This is the back of a small vertical torch axis; everything else stands on it. Measure from the machine face, the motor end and the centre line.

- Carriage: two M6 screws at 75 and 115 mm, which enter 8 mm and earth the frame.
- End plates, 8 mm thick, outer faces at 0 and 190 mm: M3 threads 4 mm inside those faces, at -28, 0 and 28 mm across. The motor plate also has 3 mm dowel holes at ±14 mm.
- Cover, 78.4 mm wide inside: side screws at 20 and 170 mm, 4.5 mm up.
- Two limit switches: M3 screws at 81.1 and 138.9 mm, 25.15 mm to one side, and at 58.9 and 161.1 mm, 14.85 mm out. Each adjusts by 1.5 mm either way, from behind.
- Four wire clips, screwed on from the front: M3 threads at 45 and 109 mm, 29 mm out on the switches' side; at 18 mm on the centre line; and at 76 mm, 15 mm out on the flex's side.
- A flex 1.1 mm thick, on the other side, follows 111 mm of travel, from stop to stop, in bends of at least 10 mm radius.

The slide's cam passes 9 mm above the machine face. The overhang about that face is 4.5 N m. Expect metal dust; 1,000 a year.

The plate ties two end plates to the carriage and has to leave the moving parts free. I mill it from 6061-T6 and anodise it, with the M6 threads masked so that they earth the frame, 190 x 78.4 x 8 mm, which leaves 1 mm under the slide's cam and gives the M6 threads 8 mm of depth.

The M3 screws from behind sit in counterbores, so the back lies flat on the carriage. Two press-fit dowel holes place the motor plate; the other end has screws only, so it can follow the axis.

Each limit switch pivots on one screw. The other runs in a slot that allows 1.5 mm either way, and both are tightened from the back.

The flex gets a trough 160 mm long, 25 mm wide and 4.5 mm deep. Rolling from wall to wall, it bends at 12 mm radius, and 3.5 mm of floor remains. The trough's edge stays 2.5 mm from the M6 threads.

The part in CadQuery (millimetres):

```python
"""Base plate."""

from math import atan2, cos, degrees, radians, sin, tan
import cadquery as cq

PITCH = {2: 0.4, 3: 0.5, 4: 0.7, 5: 0.8, 6: 1, 8: 1, 12: 1}  # M8 and M12 are fine threads
CORE = {2: 1.6, 3: 2.5, 4: 3.3, 5: 4.2, 6: 5, 8: 7, 12: 11}
CLEAR = {3: 3.4, 4: 4.5, 5: 5.5}
COUNTERBORE = {3: (6, 3.5), 4: (8, 4), 5: (9, 6)}  # diameter, depth
EDGE = 0.3
LENGTH = 190
WIDTH = 80
PLATE = 8
STROKE = 100
UP_OVERRUN = 5
COVER_T = 0.8
INNER_W = WIDTH - 2 * COVER_T
COVER_LOW_Z = 4.5
COVER_LOW_X = (20, LENGTH - 20)
COVER_TAP = 6
FOOT_SCREW_Y = (-28, 0, 28)
DOWEL_Y = (-14, 14)
DOWEL_D = 3
DOWEL_IN = 5
FOOT_SCREWS = [(x, y) for x in (PLATE / 2, LENGTH - PLATE / 2) for y in FOOT_SCREW_Y]
DOWELS = [(PLATE / 2, y) for y in DOWEL_Y]  # under the motor plate; the slide's guide shafts place the other end plate, whose screws have 0.2 of play each way
MOUNT_PITCH = 40  # machine face: two M6 that enter 8, whose bare threads earth the frame
MOUNTS = [((LENGTH + way * MOUNT_PITCH) / 2, 0) for way in (-1, 1)]
SHOULDER_X = 31
CAP_T = 2
RETAINER_T = 2
SLIDE_X = SHOULDER_X + CAP_T + 3 + UP_OVERRUN + RETAINER_T  # the motor-side face of the slide's middle, between its ears, at the top of its stroke; the 3 is the height of the M3 screw heads that stop it
CAM_AT = 17
CAM_L = 21
CAM_FACE = 4.5
CAM_RISE = 4.5
CAM_ANGLE = 30
CAM_RAMP = CAM_RISE / tan(radians(CAM_ANGLE))
LIMIT_HOLES = [(11.1, -5.15), (-11.1, 5.15)]
LIMIT_HINGE = (9, 9.5)
ROLLER_AT = (-25, 3)
ROLLER_D = 4.8
LIMIT_TRIP = 4.5
LIMIT_Y = 20
TRIPPED = cq.Vector(
    (cq.Location((*LIMIT_HINGE, 0), (0, 0, 1), -LIMIT_TRIP) * cq.Location((*ROLLER_AT, 0))).toTuple()[0]
)
LIMIT_OFFSET = round(CAM_RAMP - CAM_L / 2 - TRIPPED.x - (ROLLER_D / 2 - (LIMIT_Y - TRIPPED.y - CAM_FACE) * cos(radians(CAM_ANGLE))) / sin(radians(CAM_ANGLE)), 1)
UP_X, DOWN_X = SLIDE_X + CAM_AT + LIMIT_OFFSET, SLIDE_X + CAM_AT + STROKE - LIMIT_OFFSET
LIMIT_PIVOTS, LIMIT_SCREWS = ([(x + way * a, LIMIT_Y - b) for x, way in ((UP_X, 1), (DOWN_X, -1))] for a, b in LIMIT_HOLES)
LIMIT_SET = 1.5  # each limit swings on one screw, so far either way at the other; both are tightened from the back, with the cam on the roller
LIMIT_WAYS = [degrees(atan2(screw[1] - pivot[1], screw[0] - pivot[0])) + 90 for pivot, screw in zip(LIMIT_PIVOTS, LIMIT_SCREWS)]
LIMIT_SINK = 4.5
CLIP_Y = 29
CLIPS = {(45, CLIP_Y): 0, (109, CLIP_Y): 0, (18, 0): 90}  # place: turn
TROUGH_X, TROUGH_Y, TROUGH_W, TROUGH_DEPTH, TROUGH_CORNER = (10, 170), -18, 25, 4.5, 5.5
FIXED_CLIP = (76, -15)


def hole_form(points):
    """A round piece, from the (radius, z) corners of its half section."""
    return cq.Workplane("XZ").polyline(points).close().revolve(360, (0, 0, 0), (0, 1, 0))


def point_of(d):
    """Length of a 140 degree drill point."""
    return d / 2 * tan(radians(20))


def core_depth(size, depth):
    return depth + 2 * PITCH[size]


def tapped(size, depth):
    """A blind tapped hole, down from z = 0."""
    r, core, end = size / 2, CORE[size] / 2, core_depth(size, depth)
    return hole_form([(0, 0), (r, 0), (r, -depth), (core, -depth), (core, -end), (0, -end - point_of(CORE[size]))])


def dowel_hole(d, depth):
    """Reamed to its depth, over a drilled hole that goes 1 further."""
    pilot = DOWEL_D / 2 - 0.1
    return hole_form([(0, 0), (d / 2 + EDGE, 0), (d / 2, -EDGE), (d / 2, -depth), (pilot, -depth), (pilot, -depth - 1), (0, -depth - 1 - point_of(2 * pilot))])


def trough():
    length = TROUGH_X[1] - TROUGH_X[0]
    return (
        cq.Workplane("XY", origin=(sum(TROUGH_X) / 2, TROUGH_Y, PLATE - TROUGH_DEPTH))
        .box(length, TROUGH_W, TROUGH_DEPTH, centered=(True, True, False))
        .edges("|Z")
        .fillet(TROUGH_CORNER)
    )


base = cq.Workplane("XY").box(LENGTH, INNER_W, PLATE, centered=(False, True, False))
for width, depth in ((CLEAR[3], PLATE), COUNTERBORE[3]):
    base = base.pushPoints(FOOT_SCREWS).circle(width / 2).cutBlind(depth)
for x, y in DOWELS:
    base = base.cut(dowel_hole(DOWEL_D - 0.02, DOWEL_IN).translate((x, y, PLATE)))
base = base.pushPoints(MOUNTS).circle(6 / 2).cutThruAll()
base = base.cut(trough())
base = base.pushPoints([*CLIPS, FIXED_CLIP]).circle(3 / 2).cutThruAll()
for width, depth in ((CLEAR[3], PLATE), (COUNTERBORE[3][0], LIMIT_SINK)):
    base = base.pushPoints(LIMIT_PIVOTS).circle(width / 2).cutBlind(depth)
    for at, way in zip(LIMIT_SCREWS, LIMIT_WAYS):
        base = base.pushPoints([at]).slot2D(2 * LIMIT_SET + width, width, way).cutBlind(depth)
for x in COVER_LOW_X:
    for way in (-1, 1):
        base = base.cut(
            tapped(3, COVER_TAP)
            .rotate((0, 0, 0), (1, 0, 0), -90 * way)
            .translate((x, way * INNER_W / 2, COVER_LOW_Z))
        )

result = base
```
